This cover closes the front of a 2.1 kg indoor walking robot's torso, holds its battery and controls, and must lead a fall past the pack into the frame; 50 a year. From midway between the hip horns (x rearward, z up), M3 nuts lie at x −10, y ±33, z 86.5 and x −21, y ±8, z 11.5; the back cover begins at x 10, the deck at z 96.5, 22 mm shoulder horns turn at x 10, y ±57, z 80, and leg leads swing at y ±15 to ±44 below z 14. The 77 x 40 x 27 mm pack comes out forwards by hand with its leads and plugs, past a 2.5 mm door, whose wings fold back 53° at y ±43, with 14 mm tongues at y ±26 and an M3 thumb screw at z 86.5; a rocker for a 19.2 x 12.9 mm opening, M7 button, 3 mm lamp and 18 mm wide cable socket also fit here. The power board's lead and the plug on it enter the bay from behind at y −7, z 84, the arms' leads leave the flanks near x 0, z 39, and the 94 mm wide pelvis plate fills the bottom behind x −21.

The pack decides the shape. Its bay has a 2 mm back lying on the frame at x −10, and floor, roof and rim grow out of that, so a blow on the front runs round the pack into metal. The mouth is 103 mm wide, which leaves 11.5 and 14.5 mm beyond the pack's ends for fingers and lead loops. End stops 78 mm apart keep the pack from sliding sideways.

A 1.2 mm shelf above the pack holds the power plug. The boss for the thumb screw's insert hangs 1 mm over the pack and keeps it down.

Bay, shelf, tongue slots and screw wells in one piece would need a costly mould with slides, so at 50 a year it is sintered PA12 with 1.5 mm outer walls. The lower screws sit in 6.4 mm wells through the belly. Two arches, 29 mm wide and open below, let the leg leads swing.

The model, in build123d:

```python
"""Chest cover. Front half of the torso. The battery bay's rim, floor and roof stand on the chest frame, so that a fall goes round the pack."""

import math
from functools import cache
from build123d import *

LEFT, RIGHT = -1, 1
X = Vector(1, 0, 0)
Z = Vector(0, 0, 1)
FORK_SHEET = 2.0
WALL = 1.5
M3_CLEAR = 3.4
INSERT_D = 4.0
M3_WELL = 6.4
PLAY = 0.3
FIT = 0.15  # the gap in front of the door's tongues
SERVO_TAIL = 38.5
LEG_HALF = 17.0  # half the width of the shoulder openings
PELVIS_HALF = 47.0
PELVIS_FRONT = -17.0
SPINE_X = SERVO_TAIL + FORK_SHEET
SHOULDER_X = 10.0
FRAME_FRONT = -10.0
SEAT = 2.0  # nylon under a screw's head
BATTERY = (27.0, 77.0, 40.0)
BATTERY_Y = -1.5
FOAM_GAP = 2.2
BAY_HALF, BAY_FLOOR, BAY_TOP, BAY_BACK, SHELF = 40.5, 39.0, 89.5, FRAME_FRONT - SEAT, 1.2
DOOR, DOOR_LAP, TONGUE, TONGUE_Y, LATCH_Z = 2.5, 1.5, 14.0, 26.0, 86.5
BAY_MOUTH = BAY_BACK - BATTERY[0] - FOAM_GAP
BAY_FRONT = BAY_MOUTH - DOOR
MOUTH_HALF, RIM_HALF, WING_SEAT, WING_LEAN, JAMB_BACK = 51.5, 43.0, 20.0, 37.0, -16.0
WING_WAY = Vector(math.cos(math.radians(WING_LEAN)), math.sin(math.radians(WING_LEAN)))
PLUG, PLUG_AT = (15.5, 24.0, 8.0), Vector(-23, 18, BAY_FLOOR + BATTERY[2] + 0.5 + SHELF + 4)  # the XT60 pair lies on a shelf over the pack
BELLY_PLUG = (7.5, 18.0, 23.0)
BELLY_PLUG_AT = Vector(FRAME_FRONT + 3.75, 0, 57)
CHEST_SCREWS = [(FRAME_FRONT, y, LATCH_Z) for y in (-33, 33)] + [(PELVIS_FRONT - 2 * FORK_SHEET, y, 11.5) for y in (-8, 8)]
BELLY, SWITCH_Z, SWITCH_Y, BUTTON_Y, LAMP_Y = -27.0, 25.0, 8.0, -10.5, -21.0  # the controls
ARCH_Y, ARCH_TOP = (15.0, 44.0), 14.0  # each leg's trunk swings in an arch of the belly as its hip yaws
BUTTON_THREAD = 7.0
BUTTON_NECK = 4.0
TORSO_BOTTOM, TORSO_TOP, TORSO_BACK = 2.5, 96.5, 58.0
TORSO_ROWS = [
    (TORSO_BOTTOM, BELLY, 26, -13, 44, 49, 43),
    (34, BELLY, 28, -13, 44, 50, 44),
    (41, -42, 41.5, -18, 42, 56, 46),
    (89, -42, 41.5, -24, 42, 56, 48),
    (TORSO_TOP, -35, 28, -22, 44, 56, 54),
]
WAIST_WINDOW = [(0, 16, 3), (38, 18, 3), (49, 35, 3), (SHOULDER_X + 1, 35), (SHOULDER_X + 1, 46), (-6, 46), (-6, 30, 3)]


class Outline(BaseSketchObject):
    """A polygon through corners (u, v), rounded where they are (u, v, radius)."""

    def __init__(self, *corners, mode=Mode.ADD):
        points, turns = [Vector(c[0], c[1]) for c in corners], []
        for k, (point, corner) in enumerate(zip(points, corners)):
            back, on = (points[k - 1] - point).normalized(), (points[(k + 1) % len(points)] - point).normalized()
            radius, half = (corner[2] if len(corner) > 2 else 0), math.acos(back.dot(on)) / 2
            land = radius / math.tan(half)
            turns.append((point + back * land, point + (back + on).normalized() * (radius / math.sin(half) - radius), point + on * land))
        super().__init__(face_through(turns), mode=mode)


def face_through(turns):
    """A face from its turns (start, middle, end), joined by straight lines."""
    edges = []
    for (start, middle, end), following in zip(turns, turns[1:] + turns[:1]):
        if (end - start).length > 1e-6:
            edges.append(Edge.make_three_point_arc(start, middle, end))
        if (following[0] - end).length > 1e-6:
            edges.append(Edge.make_line(end, following[0]))
    face = Face(Wire(edges))
    return face if face.normal_at().Z > 0 else -face


def both_sides(*corners):
    """These corners and their mirror images across the v axis."""
    return [*corners, *((-c[0], *c[1:]) for c in reversed(corners))]


def both_halves(*corners):
    """These corners and their mirror images across the u axis."""
    return [*corners, *((c[0], -c[1], *c[2:]) for c in reversed(corners))]


class Block(BasePartObject):
    """A box between two x, two y and two z."""

    def __init__(self, xs, ys, zs, mode=Mode.ADD):
        size = [abs(b - a) for a, b in (xs, ys, zs)]
        super().__init__(Solid.make_box(*size, Plane((min(xs), min(ys), min(zs)))), mode=mode)


class Rod(BasePartObject):
    """A cylinder of this diameter from a point along a direction."""

    def __init__(self, at, way, diameter, length, mode=Mode.ADD):
        super().__init__(Solid.make_cylinder(diameter / 2, length, Plane(at, z_dir=way)), mode=mode)


def at_x(x):
    return Plane.YZ.offset(x)


def at_y(y):
    """The plane (x, z) at y; its normal is -y."""
    return Plane.XZ.offset(-y)


def at_z(z):
    return Plane.XY.offset(z)


@cache
def torso_body(wall=0.0):
    """The faceted skin of the torso; with a wall, the room inside, open at the top."""
    with BuildPart() as body:
        for k, (z, front, front_half, start, end, half, back_half) in enumerate(TORSO_ROWS):
            lean, radius = 0.5 * wall, 5 - wall
            with BuildSketch(at_z(z + wall * (k in (0, 1, 2)) - lean * (k == 3))):
                Outline(*both_halves((front + wall, front_half - lean, radius), (start + lean, half - wall, radius),
                                     (end - lean, half - wall, radius), (TORSO_BACK - wall, back_half - lean, radius)))
        loft(ruled=True)
    return body.part


@cache
def torso_shell():
    """Both halves in one, with the openings for waist, shoulders and pelvis."""
    with BuildPart() as shell:
        add(torso_body())
        add(torso_body(WALL), mode=Mode.SUBTRACT)
        with BuildSketch():
            Outline(*both_halves((PELVIS_FRONT - 4.5, 27), (-12, 45.5), (-8, PELVIS_HALF + 0.3), (SPINE_X + FORK_SHEET + 0.5, PELVIS_HALF + 0.3)))
        extrude(amount=TORSO_BOTTOM + WALL + 1, mode=Mode.SUBTRACT)
        with BuildSketch(at_y(60), at_y(-38)):
            Outline(*WAIST_WINDOW)
            Outline(*((SHOULDER_X + x, *rest) for x, *rest in both_sides((LEG_HALF, 45.5, 2), (LEG_HALF, TORSO_TOP + 1))))
        extrude(amount=22, mode=Mode.SUBTRACT)
    return shell.part


def wing_point(along, out=0.0):
    """A point (x, y) so far along the seat of the door's right wing, and so far out from it."""
    point = Vector(BAY_MOUTH, RIM_HALF) + WING_WAY * along + Z.cross(WING_WAY) * out
    return point.X, point.Y


pack_top, jamb = BAY_FLOOR + BATTERY[2], wing_point(WING_SEAT)
with BuildPart() as cover:
    add(torso_shell())
    split(bisect_by=at_x(SHOULDER_X), keep=Keep.BOTTOM)
    with BuildSketch(at_x(BAY_FRONT)):
        Outline(*both_sides((RIM_HALF, BAY_FLOOR - 4.5, 2.5), (RIM_HALF, BAY_TOP + 3.5, 1.5)))
    extrude(amount=8)
    with BuildSketch(at_z(BAY_FLOOR - WALL)):  # the seats of the door's wings
        Outline(*both_halves(wing_point(0), jamb, (JAMB_BACK, jamb[1])))
    extrude(amount=BAY_TOP - BAY_FLOOR + 2 * WALL)
    Block((JAMB_BACK, FRAME_FRONT), (-BAY_HALF, BAY_HALF), (BAY_FLOOR, BAY_TOP + WALL))
    Block((JAMB_BACK, FRAME_FRONT), (-MOUTH_HALF, MOUTH_HALF), (BAY_FLOOR - WALL, BAY_FLOOR))
    with BuildSketch(at_x(BAY_FRONT)):
        Outline(*both_sides((MOUTH_HALF, BAY_FLOOR, 2), (MOUTH_HALF, BAY_TOP, 2)))
    extrude(amount=BAY_BACK - BAY_FRONT, mode=Mode.SUBTRACT)
    Block((BAY_FRONT, BAY_MOUTH), (-MOUTH_HALF, MOUTH_HALF), (BAY_FLOOR - DOOR_LAP, BAY_TOP + DOOR_LAP), Mode.SUBTRACT)
    for side in (LEFT, RIGHT):  # the pack's end stops
        end = BATTERY_Y + side * (BATTERY[1] / 2 + 0.5)
        with BuildSketch(at_z(BAY_FLOOR)):
            Outline((BAY_BACK + SEAT, end), (BAY_BACK - 11, end), (BAY_BACK - 14, end + side), (BAY_BACK - 14, end + side * 2.5), (BAY_BACK + SEAT, end + side * 2.5))
        extrude(amount=14)
    Block((PLUG_AT.X - PLUG[0] / 2, BAY_BACK), (PLUG_AT.Y - PLUG[1] / 2, PLUG_AT.Y + PLUG[1] / 2), (pack_top + 0.5, pack_top + 0.5 + SHELF))
    with BuildSketch(at_x(FRAME_FRONT)):  # the belly socket stands between these ribs
        foot, beside = BELLY_PLUG_AT.Z - BELLY_PLUG[2] / 2, BELLY_PLUG[1] / 2 + PLAY
        for side in (LEFT, RIGHT):
            Outline(*((side * y, foot + z) for y, z in ((beside - 2, 0), (beside, 0), (beside, 10), (beside + WALL, 10), (beside + WALL, -WALL), (beside - 2, -WALL))))
    extrude(amount=5)
    with BuildSketch(at_x(BELLY)):
        for side in (LEFT, RIGHT):
            Outline(*((side * y, *rest) for y, *rest in ((ARCH_Y[0], 0), (ARCH_Y[1], 0), (ARCH_Y[1], ARCH_TOP, 5), (ARCH_Y[0], ARCH_TOP, 5))))
    extrude(amount=FRAME_FRONT - BELLY, mode=Mode.SUBTRACT)
    for y in (-TONGUE_Y, TONGUE_Y):
        Block((BAY_MOUTH - FIT, BAY_MOUTH + WALL + 1), (y - TONGUE / 2 - PLAY, y + TONGUE / 2 + PLAY), (BAY_FLOOR - 3.4, BAY_FLOOR), Mode.SUBTRACT)
    with BuildSketch(at_x(BAY_MOUTH)):  # the thumb screw's boss, which also keeps the pack down
        Outline(*both_sides((4.5, pack_top + 1, 4), (4.5, BAY_TOP)))
    extrude(amount=7)
    Rod((BAY_MOUTH, 0, LATCH_Z), X, INSERT_D, 5.5, Mode.SUBTRACT)
    with BuildSketch(at_x(BAY_BACK)):  # way for the power board's lead and its plug
        with Locations((-6, BAY_TOP - 6.5)):
            RectangleRounded(24, 12, 3)
    extrude(amount=SEAT, mode=Mode.SUBTRACT)
    for x, y, z in CHEST_SCREWS[:2]:
        Rod((x, y, z), -X, M3_CLEAR + PLAY, SEAT, Mode.SUBTRACT)
    for x, y, z in CHEST_SCREWS[2:]:
        Rod((x, y, z), -X, M3_WELL + 2 * WALL, x - BELLY)
        Rod((x, y, z), -X, M3_CLEAR + PLAY, SEAT, Mode.SUBTRACT)
        Rod((x - SEAT, y, z), -X, M3_WELL, x - BELLY, Mode.SUBTRACT)
    Rod((BELLY, BUTTON_Y, SWITCH_Z), X, 11, BUTTON_NECK)
    with BuildSketch(at_x(BELLY)):
        with Locations((SWITCH_Y, SWITCH_Z)):
            Rectangle(19.2, 12.9)  # KCD1 rocker cut-out
        with Locations((BUTTON_Y, SWITCH_Z)):
            Circle((BUTTON_THREAD + PLAY) / 2)
        with Locations((LAMP_Y, SWITCH_Z)):
            Circle(1.6)
    extrude(amount=BUTTON_NECK, mode=Mode.SUBTRACT)

result = cover.part
```
